A rider stands for hours on the steel platform of a cleaning machine and needs a grippy, soft surface there. Measured from the riser at the platform's front, the flat runs from 4 to 288 mm, where the rear edge bends down; it is 528 mm wide between the rails. Two pedals are centred 90 mm either side of the middle, each 83 mm wide over its pins and reaching back to 199 mm. They hinge 10 mm above the steel, and the heels should rest at about that level behind them. The rider weighs up to 120 kg, shoes may be wet, and we need 400 a year.

One flat piece of 12 mm rubber brings the heels about level with the pedals' hinges and cushions the steel. A steel-rule die cuts the whole outline in one stroke, which suits a shape whose only features in its thickness are the sheet's own studs.

Smooth rubber gets slippery under wet shoes, and would miss the grip that the rider needs. So the sheet is one with square studs moulded in its top, 10 mm wide and 1 mm high, within the 12 mm. The 5 mm channels between them take the water from under the soles and let it out at the mat's edges. The die cuts it just the same, wherever it falls on the pattern.

The mat is 500 × 278 mm. It ends where the platform's rear bend begins, so no edge stands over the curve to be kicked up, and it stops 14 mm short of each rail. It is glued to the steel, so that it can't creep against the pedals.

Two notches, open to the front, leave the pedals free. They are 92 mm wide, which gives 4 mm beside each pin, and end 5 mm behind the treadles. An unbroken strip 84 mm deep remains at the rear for the heels. The outer corners are rounded to 12 mm and the notches' inner corners to 8 mm, so that they don't start to peel or tear.

The model, in CadQuery:

```python
"""Platform mat.

The origin lies on the floor under the machine's rear axle, and the platform's front is toward -y:
the riser's face is at y = -146, and the top of the steel at z = 121.5.
"""

import cadquery as cq

REAR_WHEEL_D = 200
PLATE = 4
AXLE_Z = REAR_WHEEL_D / 2
AXLE_TUBE = (35, 5)
DECK_TOP = AXLE_Z + AXLE_TUBE[0] / 2 + PLATE  # the operator's platform
PEDAL_AT = (90, 20)
MAT_T = 12
STUD_H, STUD_PITCH, CHANNEL = 1, 15, 5  # the studs moulded in the sheet's top: their height within its thickness, their pitch, and the gap between them
SIDES = (1, -1)


def block(x0, x1, y0, y1, z0, z1, radius):
    return (
        cq.Workplane("XY", origin=((x0 + x1) / 2, (y0 + y1) / 2, z0))
        .rect(x1 - x0, y1 - y0)
        .extrude(z1 - z0)
        .edges("|Z")
        .fillet(radius)
    )


part = block(-250, 250, -136, 142, DECK_TOP, DECK_TOP + MAT_T, 12)
for s in SIDES:
    part = part.cut(
        block(s * PEDAL_AT[0] - 46, s * PEDAL_AT[0] + 46, -160, PEDAL_AT[1] + 38, DECK_TOP, DECK_TOP + MAT_T, 8)
    )

# the channels cross, and run out at the edges
channel_floor = cq.Workplane("XY").workplane(offset=DECK_TOP + MAT_T - STUD_H)
part = part.cut(channel_floor.rarray(STUD_PITCH, 1, 33, 1).rect(CHANNEL, 400).extrude(2 * STUD_H))
part = part.cut(channel_floor.rarray(1, STUD_PITCH, 1, 19).rect(600, CHANNEL).extrude(2 * STUD_H))

result = part
```
